- Lower end of each of the two sliding tubes in a robot's pull-out handle: 3,000 a year.
- Datum: the tube's lower end; the tube is 20 outside and 17 inside, with a 3 mm cross-pin hole 15 mm up, running left to right.
- Slides in a black anodised aluminium guide of 24 mm bore. Fully out, it stops against a sleeve end, 20.3 inside and 23.9 outside.
- Lock pin: 5 mm, slides left to right, axis 5 mm below the datum, travel 3.5 mm.
- Cam pin: 2 mm, pressed square through the lock pin inside the foot, pointing rearward. It moves with the lock pin, which must not roll.
- Release strap: 9.6 x 1.5 mm, runs down inside, front face 2.7 mm behind the centre, to 15 mm below the datum.
- Front and rear are given for the left tube. In the right tube the same foot, with its lock pin, cam pin and strap, is turned half a turn about the tube.
- Loads, if someone lifts the machine by the handle: 220 N along the tube, 870 N across it.
- No lubrication.

This is a round part with a few cross holes, so it is turned from bar. Brass C360 cuts cleanly, keeps the small slot's edges sharp and slides dry on anodised aluminium.

The body is 23.6 mm in diameter, 0.4 mm under the guide's bore, and 21 mm long. The 870 N across it spreads over that length at about 1.8 MPa. Its top shoulder meets the sleeve and is the pull-out stop.

Above it a 16.8 mm spigot runs 30 mm into the tube, held by the 3 mm cross pin.

The bore is set by the strap. Its outer corners lie 6.4 mm from the centre, so 13 mm just passes it and leaves 5.3 mm of wall in the body. The lock pin runs in a 5.1 mm hole through both walls.

The rear wall has a slot 6 x 2.5 mm, in which the cam pin's end travels its 3.5 mm. That keeps the lock pin from rolling. Opposite, a 3 mm hole lets an anvil support the lock pin while the cam pin is pressed in.

CAD program (build123d, mm):

```python
"""Tube foot, as it sits in the left tube.

z runs up the tube from the middle of the stowed grip, so the tube's lower end, the datum, is at z = -432. +x is the robot's left, -y its front.
"""

from build123d import *

HANDLE_OUT = 380
TUBE_BORE = 17
GUIDE_BORE = 24
SLEEVE_END = -52
FOOT_TOP, FOOT_END, FOOT_SPIGOT, FOOT_PILOT, FOOT_BORE = SLEEVE_END - HANDLE_OUT, -453, 30, TUBE_BORE - 0.2, 13
LOCK_S = -437
LOCK_D = 5
LOCK_TRAVEL = 3.5
CAM_SLOT = 2.5
CUT = Mode.SUBTRACT


def at_x(x):
    """Sketch in (y, z), facing +x."""
    return Plane.YZ.offset(x)


def at_y(y):
    """Sketch in (x, z), facing -y."""
    return Plane.XZ.offset(-y)


def outline(plane, corners, grow=0):
    """A polygon; a corner (u, v, r) is rounded."""
    with BuildSketch(plane) as sketch:
        with BuildLine():
            Polyline(*[c[:2] for c in corners], close=True)
        make_face()
        for c in corners:
            if len(c) > 2:
                fillet(sketch.vertices().sort_by_distance(c[:2])[0], c[2])
        if grow:
            offset(amount=grow, kind=Kind.INTERSECTION)
    return sketch.sketch


def discs(plane, centres, d):
    with BuildSketch(plane) as sketch:
        with Locations(*centres):
            Circle(d / 2)
    return sketch.sketch


def disc(plane, d, centre=(0, 0)):
    return discs(plane, [centre], d)


def slots(plane, centres, length, width, angle=0):
    with BuildSketch(plane) as sketch:
        with Locations(*centres):
            SlotOverall(length, width, rotation=angle)
    return sketch.sketch


def section(corners):
    """Half of a round piece, as (radius, z), to revolve about z."""
    return outline(Plane.XZ, corners)


CAM_X = LOCK_TRAVEL / 2  # the cam pin, when locked
FOOT_D = GUIDE_BORE - 0.4

r, spigot, top = FOOT_D / 2, FOOT_PILOT / 2, FOOT_TOP + FOOT_SPIGOT
with BuildPart() as foot:
    revolve(section([(FOOT_BORE / 2, FOOT_END), (r - 0.5, FOOT_END), (r, FOOT_END + 0.5), (r, FOOT_TOP), (spigot, FOOT_TOP), (spigot, top - 0.5), (spigot - 0.5, top), (FOOT_BORE / 2, top)]), Axis.Z)
    extrude(disc(at_x(0), 3, (0, FOOT_TOP + FOOT_SPIGOT / 2)), r, both=True, mode=CUT)
    extrude(disc(at_x(0), LOCK_D + 0.1, (0, LOCK_S)), r, both=True, mode=CUT)
    extrude(slots(at_y(0), [(0, LOCK_S)], LOCK_TRAVEL + CAM_SLOT, CAM_SLOT), -r, mode=CUT)
    extrude(disc(at_y(0), 3, (CAM_X, LOCK_S)), r, mode=CUT)  # for the anvil, when the cam pin is pressed in

result = foot.part
```
